The foot of a robot arm that weighs 19.5 kg with its tool, 4,000 a year. Datum: table face and arm axis, x toward the cable.

Table: four M8 screws on a 132 circle from 45°, heads 13 across; two 8 mm dowels at y ±60.

Arm: its flange has a 112.44 pilot whose end face must sit at z 17.85, with the seam at z 23.85. It twists into place over ten M4 screws on a 101 circle, every 30° but none at 0° or 180°, reaching 7.5 mm below that face. An M2.5 locating screw with a 4.75 head enters radially at 180°, z 21.15.

Cable: 7 mm, through an M12 × 1.5 gland along x at z 10. Its earth core ends on an M4 screw, and the earth goes on into the arm through the flange's end face. The cable's screen ends in the gland. Two pairs of plugs about 8 mm thick and a wire loop reaching 37 mm from the axis lie beneath the flange.

Tilting moment up to 150 N m. Wet floor.

Nearly all of it is round about one axis, so I turn it from 6061-T6 bar and finish it on the mill. It is anodised against the wet floor. Anodising insulates, so the ledge round the earth screw, the face that the arm's pilot sits on, and the gland's seat and thread are masked and stay bare.

A recess of 112.5, 6 deep, takes the arm's pilot. An 88 mm well inside leaves a floor ring 12 mm wide, which carries the ten M4 threads, 9 deep. The well drops to a ledge at z 6 for the earth screw, and a 60 mm sump goes down to a 3 mm floor to make room for plugs and loop.

The cable's 10.5 bore runs at z 10, through the height of the threads. It fits because the ring has no screw at 0°.

Outside, the foot is 149 across, so the M8 heads have 14 mm seats at z 10.5 around a 117 neck. Tilting by 150 N m puts 150 / 0.0933 / 2 = 800 N on each bolt, little for M8. Two quarters of the rim are 18 high, one of them to surround the gland; the other two are lowered to 11. The dowel holes are blind. The earth screw's hole is not: of the 6 mm under the ledge, 1 mm of floor and 1.35 for the tap's run-out would leave 3.65 of thread, less than the screw's diameter. So it runs through to the table face. Water could creep up a dry thread to the plugs, so I have the screw put in with thread sealant, and with fresh sealant each time it has been out. The sealant is kept off the ledge, whose bare metal under the screw's head carries the earth.

The part in CadQuery (millimetres):

```python
"""Base bracket."""

import math
import cadquery as cq

SHOULDER_HEIGHT = 89.2
SHOULDER_OFFSET = 135.85  # axis 1 to the plane of the upper arm
PITCH = {2.5: 0.45, 3: 0.5, 4: 0.7, 5: 0.8, 6: 1, 8: 1.25}
CLEARANCE = {2.5: 2.7, 3: 3.4, 4: 4.5, 6: 6.6}
BREAK = 0.3  # broken edge
LEAD_IN = 0.5
ALIGN_SCREW = 2.5
ALIGN_DEPTH = 2.7
ALIGN_SPOT = 6
ALIGN_SPOT_DEPTH = 0.3


def polar(radius, degrees):
    return radius * math.cos(math.radians(degrees)), radius * math.sin(math.radians(degrees))


def around(circle, angles):
    return [polar(circle / 2, a) for a in angles]


def evenly(count, start=0.0):
    return [start + k * 360 / count for k in range(count)]


def radial(radius, z, angle=0):
    """A workplane on a round piece's side; its z axis points outward."""
    return cq.Workplane(cq.Plane(origin=(*polar(radius, angle), z), xDir=(0, 0, -1), normal=(*polar(1, angle), 0)))


class Large:
    barrel, port = 116, 70.5
    seam = SHOULDER_OFFSET - port
    pilot, sunk = 112.5, 6
    screw, couplings, coupling_circle, coupling_thread = 4, 10, 101, 9


LARGE = Large()
BASE, BASE_HEIGHT = 149, SHOULDER_HEIGHT - LARGE.seam
BASE_RIM, BASE_SHELF, BASE_COVE, BASE_TRACK = 11, 18, 3, 20  # two low quarters, two high ones (one over the lead), their root and width
BASE_NECK = LARGE.barrel + 1
BASE_TRACK_RADIUS = (BASE_NECK + BASE_TRACK) / 2 + 0.2
BASE_CIRCLE, BASE_HOLE, BASE_SPOT, BASE_SEAT = 132, 8.5, 14, 10.5
BASE_ANGLES = evenly(4, 45)
BASE_CLOCK = 180  # the lead passes through a gap in the ring of coupling screws
BASE_DOWEL, BASE_DOWEL_DEPTH, BASE_DOWELS = 8, 7, [(0, 60), (0, -60)]
BASE_WELL, BASE_LEDGE, BASE_SUMP, BASE_FLOOR = 88, 6, 60, 3
EARTH_SCREW = 4
EARTH_SPOT = (0, 36)
GLAND = 12
GLAND_Z = 10
GLAND_X = 73
GLAND_SPOT = 17


def broken(profile):
    """A turned profile of (diameter, z) corners; a third number is the chamfer of that corner."""
    points = []
    for before, corner, after in zip(profile[-1:] + profile[:-1], profile, profile[1:] + profile[:1]):
        for other in (before, after) if len(corner) > 2 else ():
            share = corner[2] / math.hypot((other[0] - corner[0]) / 2, other[1] - corner[1])
            points.append((corner[0] + (other[0] - corner[0]) * share, corner[1] + (other[1] - corner[1]) * share))
        if len(corner) == 2:
            points.append(corner)
    return points


def bores(spots, diameter, start, end, at=cq.Workplane("XY")):
    """Round holes along the z axis of a workplane, as a tool to cut with."""
    return at.workplane(offset=start).pushPoints(spots).circle(diameter / 2).extrude(end - start)


def drill_depth(size, thread):
    return thread + 1.5 * PITCH[size] + 0.3


MIDDLE = [(0, 0)]


def base_profile():
    seat = BASE_HEIGHT - LARGE.sunk
    return [(0, 0), (BASE, 0, LEAD_IN), (BASE, BASE_SHELF, LEAD_IN), (BASE_NECK, BASE_SHELF), (BASE_NECK, BASE_HEIGHT, LEAD_IN), (LARGE.pilot, BASE_HEIGHT, BREAK),
            (LARGE.pilot, seat), (BASE_WELL, seat, LEAD_IN), (BASE_WELL, BASE_LEDGE), (BASE_SUMP, BASE_LEDGE, 1), (BASE_SUMP, BASE_FLOOR), (0, BASE_FLOOR)]


def make_base_bracket():
    section = cq.Sketch().rect(BASE_TRACK, BASE_SHELF).vertices().fillet(BASE_COVE)
    cove = (
        cq.Workplane("XZ")
        .placeSketch(section.moved(cq.Location((BASE_TRACK_RADIUS, BASE_RIM + BASE_SHELF / 2, 0))))
        .revolve(BASE_ANGLES[1] - BASE_ANGLES[0], (0, 0, 0), (0, 1, 0))
        .rotate((0, 0, 0), (0, 0, 1), BASE_ANGLES[0])
    )
    cove_end = cq.Workplane("XY").circle(BASE_TRACK / 2 - 0.01).extrude(BASE_SHELF).faces("<Z").edges().fillet(BASE_COVE)

    bracket = (
        cq.Workplane("XZ")
        .polyline([(d / 2, z) for d, z in broken(base_profile())])
        .close()
        .revolve(360, (0, 0, 0), (0, 1, 0))
        .cut(cove)
        .cut(cove.rotate((0, 0, 0), (0, 0, 1), 180))
    )
    for x, y in around(2 * BASE_TRACK_RADIUS, BASE_ANGLES):
        bracket = bracket.cut(cove_end.translate((x, y, BASE_RIM + 0.01)))

    gland = radial(GLAND_X, GLAND_Z)
    bracket = (
        bracket
        .cut(bores(around(BASE_CIRCLE, BASE_ANGLES), BASE_HOLE, 0, BASE_SHELF))
        .cut(bores(around(BASE_CIRCLE, BASE_ANGLES), BASE_SPOT, BASE_SEAT, BASE_SHELF))
        .cut(bores(BASE_DOWELS, BASE_DOWEL, 0, BASE_DOWEL_DEPTH))
        .cut(bores(BASE_DOWELS, BASE_DOWEL - 0.2, 0, BASE_DOWEL_DEPTH + 0.6))
        .cut(bores([EARTH_SPOT], EARTH_SCREW, 0, BASE_LEDGE))  # right through: the screw goes in with thread sealant
        .cut(bores(MIDDLE, GLAND_SPOT, 0, 5, gland))
        .cut(bores(MIDDLE, GLAND, 0, -9, gland))
        .cut(bores(MIDDLE, GLAND - 1.5, 0, BASE_SUMP / 2 - 1 - GLAND_X, gland))
    )

    # The threads of a keyhole coupling, and the hole of its alignment screw.
    coupling_angles = [BASE_CLOCK + a for a in evenly(LARGE.couplings + 2) if a % 180]
    coupling_spots = around(LARGE.coupling_circle, coupling_angles)
    seat = BASE_HEIGHT - LARGE.sunk
    tap_drill = round(LARGE.screw - PITCH[LARGE.screw], 2)
    side = radial(LARGE.barrel / 2, BASE_HEIGHT - ALIGN_DEPTH, BASE_CLOCK)
    return (
        bracket
        .cut(bores(coupling_spots, LARGE.screw, seat + 0.01, seat - LARGE.coupling_thread))
        .cut(bores(coupling_spots, tap_drill, seat, seat - drill_depth(LARGE.screw, LARGE.coupling_thread)))
        .cut(bores(MIDDLE, CLEARANCE[ALIGN_SCREW], 1, -3, side))
        .cut(bores(MIDDLE, ALIGN_SPOT, 3, -ALIGN_SPOT_DEPTH, side))
    )


result = make_base_bracket()
```
